Pressing this piece with a thumb lets the socket off a ratchet's square drive; released, it locks the socket on again. A pull on the socket must not be able to move it.

All heights are on the drive's axis, from the head's centre, z up. The bore is 3.5 and open at z = −22. The top of the drive's neck, at z = 8.5, can serve as the lower stop. A spring, 3.7 inside and 4.7 outside, rests at z = −1; it gives 8 N at 11.8 long and stiffens by 1.2 N/mm. A dial surrounds the top with a 9.2 well, and its face is at z = 11.4.

The locking ball, 4.5 in diameter, sits at z = −16.5 with its centre 3.25 off the axis when out. It must be able to move in by 0.8. It can't leave its hole, so it may serve as a stop.

Thumb force is limited to 15 N. Yearly need: 20,000, for damp, oily use.

A headed rod does the whole job: a 3.4 shank with an 8.8 button, cold headed from 42CrMo4 wire, then milled, hardened and chrome plated. The head uses about two diameters of wire, and a 0.3 radius eases the corner under it.

At rest a level land, 0.95 off the axis, stands 0.05 behind the ball. The land's lower end is a spherical hollow that catches on the ball and forms the upper stop. A hard pull on the socket can press the ball in by that 0.05, which shifts the pin down by 0.15. The ball then bears on the land and, because this is level, can't wedge the pin any farther, so the socket stays locked. Still, the pin has moved, which the brief forbids: as drawn, it misses this need by 0.15. The upper stop must no longer be the ball but a thin cross pin in the drive, which passes through a notch in the shank and holds the pin 0.3 lower at rest. There the ball meets only the level land.

Pressing 2.3, until the button meets the neck, brings a pocket behind the ball. Its floor is 0.2 off the axis, so the ball sinks 0.8. It is ball-shaped, 2.5 in radius, and its flank pushes the ball out again on the way up. 1.9 of the shank's 3.4 remains there.

The button's underside rests at z = 10.8, which gives 8 N at rest and 10.8 N pressed. The lower end stays inside the bore at full stroke.

The model, in FreeCAD:

```python
"""Release pin. A level land backs the ball and locks the socket; its round end is the upper stop. The pocket above it lets the ball sink."""

from math import sqrt
import FreeCAD as App
import Part
from FreeCAD import Vector

SQUARE = 9.5
SQUARE_L = 11
TIP_Z = -22
NECK_TOP = 8.5
BALL_D = 4.5
BALL_PROUD = 0.75
BUTTON_D, BUTTON_Z, BUTTON_TOP, BUTTON_DOME = 8.8, 10.8, 11.9, 0.3
PIN_D, PIN_END, POCKET_R, LAND_PLAY, BALL_SINK = 3.4, -19.6, 2.5, 0.05, 0.8
BALL_Y, BALL_Z, STROKE = SQUARE / 2 + BALL_PROUD - BALL_D / 2, TIP_Z + SQUARE_L / 2, BUTTON_Z - NECK_TOP
LAND_Y, POCKET_Y, POCKET_Z = BALL_Y - BALL_D / 2 - LAND_PLAY, BALL_Y - BALL_D / 2 - BALL_SINK, BALL_Z + STROKE
LAND_Z = BALL_Z + sqrt((POCKET_R - BALL_D / 2) ** 2 - (LAND_Y + POCKET_R - BALL_Y) ** 2)
DOME_R = ((BUTTON_D / 2) ** 2 + BUTTON_DOME**2) / (2 * BUTTON_DOME)


def pin_outline():
    top = Vector(0, 0, BUTTON_TOP)
    rim = Vector(BUTTON_D / 2, 0, BUTTON_TOP - BUTTON_DOME)
    dome_mid = Vector(BUTTON_D / 4, 0, BUTTON_TOP - DOME_R + sqrt(DOME_R**2 - (BUTTON_D / 4) ** 2))
    sides = Part.makePolygon([
        top,
        Vector(0, 0, PIN_END),
        Vector(PIN_D / 2, 0, PIN_END),
        Vector(PIN_D / 2, 0, BUTTON_Z),
        Vector(BUTTON_D / 2, 0, BUTTON_Z),
        rim,
    ])
    dome = Part.Arc(rim, dome_mid, top).toShape()
    return Part.Face(Part.Wire(sides.Edges + [dome]))


pin = pin_outline().revolve(Vector(0, 0, 0), Vector(0, 0, 1), 360)
round_edges = [
    edge
    for face in pin.Faces
    if isinstance(face.Surface, Part.Cylinder)
    for edge in face.Edges
    if isinstance(edge.Curve, Part.Circle)
]
pin = pin.makeFillet(0.3, round_edges)

land = Vector(0, LAND_Y + POCKET_R, LAND_Z)
pocket = Vector(0, POCKET_Y + POCKET_R, POCKET_Z)

result = (
    pin.cut(Part.makeSphere(POCKET_R, land))
    .cut(Part.makeSphere(POCKET_R, pocket))
    .cut(Part.makeCylinder(POCKET_R, POCKET_Z - LAND_Z, land))
)
Part.show(result)
```
